A camera drone's nose casing holds its camera, video transmitter and two aerials, about 50 g complete, on rubber bushes that let it move 0.8 mm. From the craft's centre on the floor (x left, y rear, z up, mm), M2 bush screws enter from below at (±10.5, −58.6) and (±4.6, −17.1), z 8; the 10 W transmitter, 13 wide and 33.5 square, centred at (0, −38.85, 20.6), enters from below, takes M2 screws from both sides at y −51.6 and −26.1, z 7.85, and needs its top open. Camera brackets 3 thick lie at x ±10 to ±13, located by round 2.2 notches at (y −80.1, z 16.8) and (−61, 13.7); 8.4 mm aerial hubs with a 160° gap, centred at mid-travel 35° forward of straight down, turn through 70° on M2 screws at (±11.5, −57, 23.2); a deck fork 17.6 wide surrounds the casing at y −31 to −22, z 24 to 26.5. The camera, 20 wide, enters from the front and tilts 8° to 35° upward about (y −67.7, z 25.3). The bushes sit in a plate whose top is at z 5. Yearly need: 5,000.

This casing combines thin walls with many seats and takes knocks, so it is injection moulded in polycarbonate, with a slide for each flank.

- **Transmitter bay:** it is narrowest, 13.1 mm, at z 10.4, and widens by 0.6° upward and downward from there. The mould halves meet at that height, and the legs lie against the 13 mm transmitter where its screws pull.
- **Cooling:** the roof covers only the front. Behind it the top is open apart from a rear bar, and each flank has a window.
- **Fork:** the flanks are 16.6 mm apart outside, reduced to 16 mm in the deck's fork. That leaves 0.8 mm a side for movement.
- **Brackets:** each cheek has a window with 0.1 mm for adhesive and two keys that enter the bracket's notches.
- **Aerials:** a 90° lug in each hub's 160° gap leaves the 70° of travel. If the lug stood alone, a slit only 0.15 mm wide and about 1 mm deep would part it from the cheek in front of it, and the slide's steel would break there. Filling the slit alone, out to 4.5 mm from the hub's centre, would leave a gap of 0.1 mm before the raised rim round the bracket, which comes within 4.6 mm. The lug therefore runs on forward into that rim at its full height of 1.6 mm, so that lug, cheek and rim are one; the added plastic starts 4.35 mm from the centre, and the hub's 4.2 mm radius stays clear of it. It spans only the front 60° of the lug, because further round the cheek stands no higher than the lug's foot and the rim is over 1 mm away, so there is no slit to fill.

Brass inserts, 3 x 3 mm, take the bush and hub screws.

CAD program (CadQuery, mm):

```python
"""Canopy."""

from math import atan2, cos, degrees, hypot, radians, sin, tan
import cadquery as cq

DECK = 26.5  # top of the deck
BELLY = 5  # top of the plate that holds the bushes
DRAFT = 0.6
LEAN = tan(radians(DRAFT))
M2_CLEAR = 2.2
INSERT_D = 3
INSERT_L = 3
FLOAT = 0.8  # the nose may move so far on its dampers, in any direction, before it meets the frame
STACK_PITCH = 25.5
FORK_X = 8.8
SOLE_Z, FOOT_Z, LEG_Z = 8, 11.2, BELLY + FLOAT  # two legs a side carry the video unit, and a foot behind it joins them
CANOPY_EDGE = [(-23.8, 41.7, 1.5), (-71.5, 38, 3), (-83.2, 28.6, 0.4), (-80.6, 24.6, 0), (-87.8, 19.2, 3.5), (-79.3, 3, 3.5), (-66, 6.1, 1), (-62, SOLE_Z, 0), (-55.2, SOLE_Z, 0),  # roof, cheek
               (-54.6, LEG_Z, 0.8), (-48.6, LEG_Z, 1.5), (-48, 12.4, 2), (-38, 21, 3), (-30.6, 21, 1.5), (-29.4, LEG_Z, 1.5), (-22.8, LEG_Z, 1), (-21.4, SOLE_Z, 0),  # legs
               (-14.4, SOLE_Z, 0), (-14.45, FOOT_Z, 0), (-20.2, FOOT_Z, 1), (-23.4, 21, 3), (-23.4, 27, 1), (-24.8, 30, 2), (-20.2, 36, 1)]  # foot, rear edge
CANOPY_PLAN = [(8.3, -14), (8.3, -36), (10.6, -53), (11.3, -58), (12.5, -61.5), (12.5, -90)]
CANOPY_SHOULDER, CANOPY_SLOPE = (9, 38), 0.3  # the flanks lean in toward the roof
FLANK_X, CHEEK_IN, CHEEK_X, BAY_IN, NECK_IN = 8.3, 10.5, CANOPY_PLAN[-1][0], 6.55, 7.6
ROOF_REAR, ROOF_FRONT, ROOF_T = -54.3, -74.5, 1.4
HOOD_LIP, HOOD_CORNER = -75.2, 1.8  # the camera's opening has round upper corners
ROOF_SLOPE = degrees(atan2(CANOPY_EDGE[0][1] - CANOPY_EDGE[1][1], CANOPY_EDGE[0][0] - CANOPY_EDGE[1][0]))
PANEL_AT, PANEL = (-62.8, 38.65), (13.6, 16.4)
FLANK_WINDOW = [(-53.2, 28.4, 0.6), (-47.8, 21.4, 0.8), (-26, 33.4, 0.4)]
FLANK_RECESS = [(-54.6, 29.4, 0.6), (-48.2, 20.2, 0.6), (-55.3, 11, 1), (-55.3, 5, 0), (-30, 5, 0), (-30, 33.9, 0)]
FORK_RECESS = [(-32, 5), (-32, DECK + 1, 1), (-10, DECK + 1), (-10, 5)]  # the flank is thinner where it passes the deck's fork
FLANK_GROOVE = [(-50.5, 31.6, 0.4), (-33, 35, 0.3), (-33, 36.2, 0.3), (-50.5, 34.2, 0.4)]
BROW, BROW_X, RIM_X = [(-82.3, 27.2, 0), (-78.2, 21.2, 0.5), (-69, 27.2, 0)], 13.5, 13.2
BROW_GROOVE = [(-77.2, 23.6, 0.3), (-69.9, 28.6, 0.3), (-70.4, 29.3, 0.3), (-77.7, 24.3, 0.3)]
CHEEK_PANEL = [(-81.6, 22.2, 0.6), (-86.1, 18.8, 2.4), (-78.6, 4.5, 2.4), (-72.5, 5.9, 0.4), (-76, 7.2, 1.5), (-80.1, 10.2, 2), (-81.8, 19.6, 0.8), (-80.2, 20.8, 0.3)]  # sunk within a bead
RIM = [(-77.6, 22.7, 0.4), (-76.6, 21.2, 0), (-66, 20, 0), (-59.8, 15.4, 0), (-58.1, 16.3, 0.4), (-66.7, 30, 2.2)]
REAR_BAR_Y = -23.4
REAR_BAR = [(-21.9, 35.2), (-15, 35.2), (-15, 39), (REAR_BAR_Y, 39), (REAR_BAR_Y, 37.7), (-21.9, 36.2)]
REAR_FOOT = [(-19.85, SOLE_Z - 1), (-10, SOLE_Z - 1), (-10, FOOT_Z + 1), (-19.95, FOOT_Z + 1)]
SEAT_Z = 10.4  # the bay is narrowest here, where the legs lie on the video unit
FRONT_DAMPER, REAR_DAMPER, DAMPER_BOSS = (10.5, -58.6), (4.6, -17.1), (5, 4.4)  # boss: width, height
CAMERA_W = 20
SIDE_X, SIDE_T, SIDE_PLAY = CAMERA_W / 2, 3, 0.1  # the plates lie on the camera; the play is their bond line
SIDE_EDGE = [(-67.2, 28.2, 1.4), (-80.6, 19.3, 0.8), (-79, 10.8, 2), (-75, 8, 3), (-68.3, 7, 1), (-67.3, 9.9, 1), (-62.3, 11.9, 0.8), (-59.2, 15.8, 0.8)]
SIDE_NOTCHES, NOTCH_D, KEY_TAILS = [(-80.1, 16.8), (-61, 13.7)], 2.2, [(-1.5, 0.7), (1, -0.3)]
UNIT_AT = (-38.85, 20.6)
HUB_AT = (-57, 23.2)
HUB_X = 11.5
HUB_D = 8.4
RAKE = 35
STOP_R, STOP_HALF, STOP_H = 3.1, 45, 1.6  # a lug on the canopy, in a gap of the hub
STOP_ROOT = [(4.1, 0), (5.5, 0), (6.4, 60), (4.1, 60)]  # the lug runs on into the rim here: radius, angle from its front face


def anticlockwise(corners):
    return corners if sum(a[0] * b[1] - a[1] * b[0] for a, b in zip(corners, corners[1:] + corners)) > 0 else corners[::-1]


def outline(workplane, corners):
    """A closed wire through corners (x, y) or (x, y, radius), each rounded by its radius."""
    corners = anticlockwise(corners)
    points, ends = [cq.Vector(c[0], c[1]) for c in corners], []
    for k, corner in enumerate(corners):
        p, r = points[k], corner[2] if len(corner) > 2 else 0
        a, b = (points[k - 1] - p).normalized(), (points[(k + 1) % len(points)] - p).normalized()
        half = a.getAngle(b) / 2
        ends.append((p + a * (r / tan(half)), p + (a + b).normalized() * (r / sin(half) - r), p + b * (r / tan(half))) if r else (p, p, p))
    workplane = workplane.moveTo(ends[-1][2].x, ends[-1][2].y)
    for k, (start, middle, end) in enumerate(ends):
        if (start - ends[k - 1][2]).Length > 1e-5:
            workplane = workplane.lineTo(start.x, start.y)
        if (start - end).Length > 1e-5:
            workplane = workplane.threePointArc((middle.x, middle.y), (end.x, end.y))
    return workplane.close()


def inset(corners, by):
    """The corners of an outline that lies so much further in."""
    corners, out = anticlockwise(corners), []
    for before, c, after in zip(corners[-1:] + corners, corners, corners[1:] + corners):
        a, b = (cq.Vector(p[1] - q[1], q[0] - p[0]).normalized() for p, q in ((before, c), (c, after)))
        move = (a + b) * (by / (1 + a.dot(b)))
        out.append((c[0] + move.x, c[1] + move.y, *c[2:]))
    return out


def flipped(corners):
    return [(-c[0], *c[1:]) for c in reversed(corners)]


def both(half):
    """The corners of a left half, followed by those of the right."""
    return half + [c for c in flipped(half) if c[0]]


def polar(radius, angle, about=(0, 0)):
    return about[0] + radius * cos(radians(angle)), about[1] + radius * sin(radians(angle))


def side(x):
    return cq.Workplane("YZ", origin=(x, 0, 0))


def half_box(corners, x0, x1):
    return outline(side(x0), corners).extrude(x1 - x0)


def lengthwise(corners, y0, y1):
    return outline(cq.Workplane("XZ", origin=(0, y1, 0)), corners).extrude(y1 - y0)


UNIT_SCREWS = [(UNIT_AT[0] + end * STACK_PITCH / 2, UNIT_AT[1] - STACK_PITCH / 2) for end in (-1, 1)]  # the video unit's two lower holes
ROOF = cq.Plane((0, *PANEL_AT), (1, 0, 0), (0, -sin(radians(ROOF_SLOPE)), cos(radians(ROOF_SLOPE))))
hood_z = lambda y: CANOPY_EDGE[1][1] + (y - CANOPY_EDGE[1][0]) * (CANOPY_EDGE[2][1] - CANOPY_EDGE[1][1]) / (CANOPY_EDGE[2][0] - CANOPY_EDGE[1][0])
shoulder_x = lambda z: CANOPY_SHOULDER[0] + (CANOPY_SHOULDER[1] - z) * CANOPY_SLOPE


def canopy_room():
    """The video unit's bay and the camera's room. Where the bay is open, it widens upward from the legs' seats; under the roof and the rear bar it widens downward."""
    bay = lambda waist, y0, y1: lengthwise(both([(BAY_IN + LEAN * (waist + 5), -5), (BAY_IN, waist), (BAY_IN + LEAN * (50 - waist), 50)]), y0, y1)
    plan = both([(NECK_IN + 0.45, ROOF_REAR - 1.4), (NECK_IN + 0.45, -60.2), (CHEEK_IN + 0.35, -61.8), (CHEEK_IN + 0.35, -100)])
    foot = outline(cq.Workplane("XY", origin=(0, 0, -5)), plan)
    nose = outline(foot.workplane(offset=60), inset(plan, 60 * LEAN)).loft(ruled=True)
    nose = nose.intersect(lengthwise(both([(20, -5), (shoulder_x(10) - 1.4, 10), (shoulder_x(50) - 1.4, 50)]), -100, -50))
    return (
        bay(PANEL_AT[1], -100, ROOF_REAR)
        .union(bay(SEAT_Z, ROOF_REAR, REAR_BAR_Y))
        .union(bay(REAR_BAR[4][1], REAR_BAR_Y, -10))
        .union(nose)
    )


def make_canopy():
    # the leaning flank, rounded where it meets the roof
    rear, crown, tip = (cq.Vector(c[0], c[1]) for c in CANOPY_EDGE[:3])
    roof_rear, roof_tip = rear + (rear - crown) * 0.2, tip + (tip - crown) * 0.45
    lean = (
        half_box([(roof_rear.x, roof_rear.y), CANOPY_EDGE[1], (roof_tip.x, roof_tip.y), (-90, 0), (-12, 0)], 0, 14)
        .intersect(lengthwise([(0, 0), (14, 0), (14, 20), (shoulder_x(22.5), 22.5), (shoulder_x(45), 45), (0, 45)], -100, -10))
        .edges()
        .filter(lambda e: min(e.startPoint().x, e.endPoint().x) > 5 and e.Center().z > 29 and e.Center().y < -20)
        .fillet(0.9)
    )

    canopy = half_box(CANOPY_EDGE, 0, 14).intersect(outline(cq.Workplane("XY"), [(0, -90), (0, -14), *CANOPY_PLAN]).extrude(45))
    # the brow, and a raised rim round the top and rear of the side plate
    canopy = canopy.union(half_box(BROW, CHEEK_IN + 1, BROW_X)).intersect(lean)
    canopy = canopy.union(half_box(RIM, CHEEK_IN + 0.5, RIM_X))
    # the front damper's boss
    (x, y), r = FRONT_DAMPER, DAMPER_BOSS[0] / 2
    boss = [(x - 1, y - r), (x + r, y - r, r - 0.1), (x + r, y + r, r - 0.1), (x - 1, y + r)]
    canopy = canopy.union(outline(cq.Workplane("XY", origin=(0, 0, SOLE_Z)), boss).extrude(DAMPER_BOSS[1]))

    # the room inside leaves the roof, the rear bar and the foot
    under = lambda y: PANEL_AT[1] + (y - PANEL_AT[0]) * tan(radians(ROOF_SLOPE)) - ROOF_T
    corner = [(5, HOOD_LIP + 1), (5, HOOD_LIP), (9.1, HOOD_LIP, HOOD_CORNER), (9.7, HOOD_LIP - 2.6), (11, HOOD_LIP - 2.6), (11, HOOD_LIP + 1)]
    hood = half_box([(y, hood_z(y) + dz) for y, dz in ((-73, 1), (-73, -1.5), (-80, -1.5), (-80, 1))], 0, 14)
    room = (
        canopy_room()
        .cut(half_box([(ROOF_REAR, 45), (ROOF_REAR, under(ROOF_REAR)), (-71, under(-71)), (ROOF_FRONT, 33.8), (ROOF_FRONT - 1.2, 35.4), (ROOF_FRONT - 1.2, 45)], -14, 14))
        .cut(outline(cq.Workplane("XY"), corner).extrude(45).intersect(hood))
        .cut(half_box(REAR_BAR, -14, 14))
        .cut(half_box(REAR_FOOT, -14, 14))
    )

    # flank: recess, window and groove
    canopy = (
        canopy.cut(half_box(FLANK_RECESS, FLANK_X, 14))
        .cut(half_box(FORK_RECESS, FORK_X - FLOAT, 14))
        .cut(half_box(FLANK_WINDOW, 5, 14))
        .cut(half_box(FLANK_GROOVE, FLANK_X - 0.4, 14))
    )

    # cheek: a sunk panel, the brow's groove, and the side plate's window with a pear-shaped key in each notch
    skin = lengthwise([(CHEEK_X - 0.2, 22), (15, 22), (15, 31), (shoulder_x(31) - 0.4, 31), (CHEEK_X - 0.2, 25.7)], -80, -60)
    canopy = canopy.cut(half_box(CHEEK_PANEL, CHEEK_X - 0.3, 14)).cut(half_box(BROW_GROOVE, 10, 14).intersect(skin))
    key_h = SIDE_X + SIDE_T - CHEEK_IN - 1
    for (y, z), (dy, dz) in zip(SIDE_NOTCHES, KEY_TAILS):
        head = side(CHEEK_IN + 1).moveTo(y, z).circle(NOTCH_D / 2).extrude(key_h)
        tail = side(CHEEK_IN + 1).moveTo(y + dy / 2, z + dz / 2).slot2D(hypot(dy, dz) + 1.3, 1.3, degrees(atan2(dz, dy))).extrude(key_h)
        canopy = canopy.union(head.union(tail))
    notches = side(SIDE_X).pushPoints(SIDE_NOTCHES).circle(NOTCH_D / 2 - SIDE_PLAY).extrude(5)
    canopy = canopy.cut(half_box(inset(SIDE_EDGE, -SIDE_PLAY), SIDE_X, SIDE_X + 5).cut(notches))

    # antenna hub: seat, stop lug and insert hole
    seat = HUB_D / 2 + 0.2
    canopy = canopy.union(side(HUB_X).moveTo(*HUB_AT).circle(seat).extrude(-2.6))
    canopy = canopy.cut(side(HUB_X).moveTo(*HUB_AT).circle(seat + 0.1).extrude(3))
    middle = 270 - RAKE  # the lug is on the side of the hub that faces away from the aerial
    r0, r1 = STOP_R + 0.25, seat - 0.05
    lug = (
        side(HUB_X)
        .moveTo(*polar(r0, middle - STOP_HALF, HUB_AT))
        .lineTo(*polar(r1, middle - STOP_HALF, HUB_AT))
        .threePointArc(polar(r1, middle, HUB_AT), polar(r1, middle + STOP_HALF, HUB_AT))
        .lineTo(*polar(r0, middle + STOP_HALF, HUB_AT))
        .threePointArc(polar(r0, middle, HUB_AT), polar(r0, middle - STOP_HALF, HUB_AT))
        .close()
        .extrude(STOP_H)
    )
    canopy = canopy.union(lug)
    # no slit is left between the lug, the cheek and the rim, where the slide's steel would break
    canopy = canopy.union(half_box([polar(radius, middle - STOP_HALF + angle, HUB_AT) for radius, angle in STOP_ROOT], CHEEK_IN + 0.5, HUB_X + STOP_H))
    canopy = canopy.copyWorkplane(side(HUB_X)).pushPoints([HUB_AT]).cboreHole(M2_CLEAR, INSERT_D, INSERT_L, 5)
    canopy = canopy.cut(room)

    # holes for the video unit's screws, and seats for the dampers' inserts
    canopy = canopy.copyWorkplane(side(FLANK_X)).pushPoints(UNIT_SCREWS).hole(M2_CLEAR, 3)
    for at in (FRONT_DAMPER, REAR_DAMPER):
        sole = cq.Workplane(cq.Plane((*at, SOLE_Z), (1, 0, 0), (0, 0, -1)))
        canopy = canopy.copyWorkplane(sole).cboreHole(M2_CLEAR, INSERT_D, INSERT_L, INSERT_L + 0.7)
    canopy = canopy.union(canopy.mirror("YZ"))

    # the roof's panel: a plinth, a groove round it, a rib and four dimples
    roof = lambda offset: cq.Workplane(ROOF).workplane(offset=offset)
    panel = lambda less, radius: cq.Sketch().rect(PANEL[0] - less, PANEL[1] - less).vertices().fillet(radius).reset()
    canopy = canopy.union(roof(-0.3).placeSketch(panel(0, 1.6)).extrude(0.8, taper=20))
    groove = roof(0.5).placeSketch(panel(1.7, 0.8)).extrude(-0.25)
    canopy = canopy.cut(groove.cut(roof(0.5).placeSketch(panel(2.9, 0.3)).extrude(-0.25)))
    for a in (1, -1):
        canopy = canopy.cut(roof(0.5).pushPoints([(3.7, a * 4.9), (-3.7, -a * 4.9)]).slot2D(2.4, 1, a * 45).extrude(-0.25))
    return canopy.union(roof(0.5).slot2D(8, 1.2).extrude(0.3, taper=20))


result = make_canopy()
```
